- Job: give the screws of a battery guide something to pull on inside a closed box rail of a transport drone.
- Rail: inside width 21.4 mm, upper wall 2 mm. The part lies against that wall from below and can't be reached after assembly.
- A tenon fills the rail's end. Its top has a groove 9.9 mm wide and 4.2 mm deep, with R3.4 corners at the closed end. Datum: that closed end.
- The groove opens into the empty rail at 50.3 mm.
- M4 screws come down on the centreline at 12.3 and 36.3 mm in two corners of the aircraft, and at 44.3 and 68.3 mm in the other two. They reach 3.7 mm below the wall.
- Load: about 270 N of pull a screw.
- Wet surroundings.
- 1,200 a year, one in each corner.

The screws sit at two different places, but one plate can serve all four corners if it carries both pairs of threads. So it has four M4 threads, 10, 34, 42 and 66 mm from its outer end, and each corner uses two.

It is laser-cut from 4 mm sheet, 9.525 mm wide and 76 mm long, since strip of that section isn't a stock size. It drops into the 9.9 mm groove with 0.2 mm a side, so it can't turn while a screw is driven. Its square corners stop on the groove's R3.4 corners, about 2.3 mm short of the end, and that lines up the threads. The groove doesn't stop it the other way, though: if the rail is tilted before the screws are in, a loose plate can slide 48 mm inward, leave the groove and be lost in the closed rail. So a dab of silicone sealant under its outer 5 mm, 3 mm clear of the first thread, holds it against the corners. The plate is pressed down level with the tenon's top, which leaves 0.2 mm for the sealant, and the sealant sets before the tenon goes into the rail. It stays soft enough for the screws to draw the plate up against the wall.

Stainless steel 304 suits the wet rail and doesn't corrode against the stainless screws. Stainless threads can seize on each other, though, and a seized screw would be hard to free here, so the screws are driven slowly by hand with medium thread locker, which also lubricates them. The 3.7 mm of engagement is about five turns, ample for 270 N. At 4 mm thick, the plate stays within the groove's 4.2 mm, and the screw tips don't pass through it.

CAD program (OpenSCAD, mm):

```openscad
// Guide nut plate. The origin is its middle, 40.3 mm from the groove's closed end; y runs along the rail, z up.

$fn = 96;

BAY_Y = 16;
GUIDE_HOLE = 12;
NUT_PLATE = [9.525, 76, 4];
NUT_PLATE_TAP_D = 4;
BOTH = [1, -1];
eps = 0.01;

// Silicone sealant under the outer 5 mm keeps the plate in its groove until the screws are in
difference() {
    cube(NUT_PLATE, center = true);
    for (a = BOTH, b = BOTH)
        translate([0, a * BAY_Y + b * GUIDE_HOLE, 0])
            cylinder(d = NUT_PLATE_TAP_D, h = NUT_PLATE[2] + 2 * eps, center = true);
}
```
